- Locks a robot joint: a spring lifts it between the teeth of a spinning star when power fails.
- Datum: the axis of a hardened bush, 6 mm bore and 10 mm long, at its mouth, z = 0.
- Plunger: parallel to the bush, 2 mm farther from the star's axis. It is a 3.2 mm rod with an M1.6 thread 4 mm deep. Its end is at z = 3.5 when released, and it lifts 2.5 mm.
- Star: 2 mm thick, z = 0.5 to 2.5. Its tips reach 0.8 mm past the bush's axis toward the plunger, and must pass freely when the pin is down.
- Contact: hollow steel flanks of 4.5 mm radius.
- Load: a sideways blow of 2.5 kN from full speed, rare.
- Light oil, up to 75 °C.
- Yearly need: 1,800.

The star passes over the released pin, so only a thin neck may stand in its plane. On the plunger's axis a 1.6 mm neck clears the tips by 0.4 mm and still lies within the head's rim. So the neck sits 2 mm off centre, and the teeth can cover more than half of the head.

The head, 5.97 x 9.7 mm, keeps 7.2 mm in the bush when raised. The blow acts 1.5 mm above the mouth and bends it with 3,750 / 20.9 = 180 MPa.

Contact is harder on it. With a relative radius of 8.9 mm over 2 mm, the pressure is √(2,500 x 115,400 / (π x 8.9 x 2)) = 2,270 MPa. That calls for a hard skin over a tough core: 16MnCr5, carburised 0.8 mm deep to 56 HRC. A case that deep would go right through the 1.6 mm neck, so the neck is masked with stop-off paste before carburising. Without the added carbon it quenches to only about 40 HRC and stays tough, so it won't snap.

The head is turned first, then the neck in jaws bored off centre. The head is ground after hardening, and its lower edge has a 0.5 mm chamfer to enter the bush.

The model, in CadQuery:

```python
"""Brake pin."""

import cadquery as cq

LEAD_IN = 0.5
PIN_GUIDE = (6, 10, 10)  # DIN 179: bore F7, outside n6, length
PIN_D, PIN_LEN = PIN_GUIDE[0] - 0.03, PIN_GUIDE[2] - 0.3  # the brake pin's head
PIN_NECK, PIN_THROW, PIN_THREAD = 1.6, 2, 3  # its neck: thread size, offset from the head's axis, depth in the plunger
BRIDGE_FOOT = 3.5  # from the head's top to the plunger's end


def make_brake_pin():
    """Drawn released, with its hardened head in the bush under the star; without power the solenoid's spring lifts the head between the teeth.
    The neck stands at the head's outer rim, clear of the teeth, and keeps it from turning; the bush takes the star's blow.
    The neck is screwed into the plunger on thread locker until the released head is level with the bush's mouth"""
    head = cq.Workplane("XY").circle(PIN_D / 2).extrude(-PIN_LEN).faces("<Z").edges().chamfer(LEAD_IN)
    neck = (
        cq.Workplane("XY")
        .center(PIN_THROW, 0)
        .circle(PIN_NECK / 2)
        .extrude(BRIDGE_FOOT + PIN_THREAD)
        .faces(">Z")
        .edges()
        .chamfer(0.25)
    )
    return head.union(neck)


result = make_brake_pin()
```
